Small job, but there are 1,500 a year of them. Inside our motor slides a 4 mm screened cable runs along a floor to its socket, and a snagged cable must never pull on that socket. Design the piece that grips the jacket.

Take the cable's axis as datum, seen from above. Beside it is a ledge 3.4 mm above the floor, with an M2.5 thread 6 mm from the axis. The recess round the ledge is 6.5 mm wide and ends 9.25 mm from the axis, with corners left by a 6.2 mm cutter. On the cable's other side there is 2.75 mm of room. A steel rail passes 7 mm above the floor, so the screw's head has to stay under that too. The place is dry, but salt mist gets in.

A flat tongue is enough: the ledge sets the squeeze, so the fitter just tightens the screw. With the tongue down on its ledge, 3.4 mm is left for a 4 mm cable, which takes 0.6 mm out of the jacket every time.

It is laser-cut from 1.5 mm stainless 304. That needs no bending and no coating, and a sheet yields hundreds. The tongues are then tumbled until their edges are rounded by 0.1 to 0.2 mm, drawn as 0.15 mm. Straight from the laser the two long edges are sharp where they press into the jacket, and a burr there could cut through to the screen. Both faces are rounded, so the fitter can lay a tongue either way up. With a button head of 1.4 mm the stack reaches 3.4 + 1.5 + 1.4 = 6.3 mm, 0.7 mm under the rail.

The tongue is 6 mm wide in a 6.5 mm recess, so the walls stop it from turning with its screw. Its screw end is a full 3 mm radius, which clears the recess's cutter corners. The other end reaches 2.5 mm past the cable's axis, so it presses over the top of the jacket; its corners are rounded by 0.8 mm. The hole is 2.9 mm.

The part in OpenSCAD (millimetres):

```openscad
// Cable clamp.

$fn = 96;

CLEARANCE = 2.9;  // M2.5
GRIP_W = 6;
GRIP_T = 1.5;
GRIP_SCREW = 6;
GRIP_TIP = 2.5;
GRIP_CORNER = 0.8;
GRIP_EDGE = 0.15;  // tumbled, 0.1 to 0.2: a sharp edge would cut the jacket
eps = 0.01;

function arc(x, y, r, from, to, n = 8) =
    [for (i = [0:n]) let (a = from + (to - from) * i / n) [x + r * cos(a), y + r * sin(a)]];

// Disc with both rims rounded
module disc(r) {
    rotate_extrude()
        polygon(concat(
            [[0, 0]],
            arc(r - GRIP_EDGE, GRIP_EDGE, GRIP_EDGE, -90, 0),
            arc(r - GRIP_EDGE, GRIP_T - GRIP_EDGE, GRIP_EDGE, 0, 90),
            [[0, GRIP_T]]
        ));
}

// Cutter for a through hole with both rims rounded
module hole(r) {
    rotate_extrude()
        polygon(concat(
            [[0, -eps], [r + GRIP_EDGE, -eps]],
            arc(r + GRIP_EDGE, GRIP_EDGE, GRIP_EDGE, 270, 180),
            arc(r + GRIP_EDGE, GRIP_T - GRIP_EDGE, GRIP_EDGE, 180, 90),
            [[r + GRIP_EDGE, GRIP_T + eps], [0, GRIP_T + eps]]
        ));
}

// Takes a cable's pull off its socket
difference() {
    hull() {
        translate([0, GRIP_SCREW, 0])
            disc(GRIP_W / 2);
        for (side = [-1, 1])
            translate([side * (GRIP_W / 2 - GRIP_CORNER), GRIP_CORNER - GRIP_TIP, 0])
                disc(GRIP_CORNER);
    }
    translate([0, GRIP_SCREW, 0])
        hole(CLEARANCE / 2);
}
```
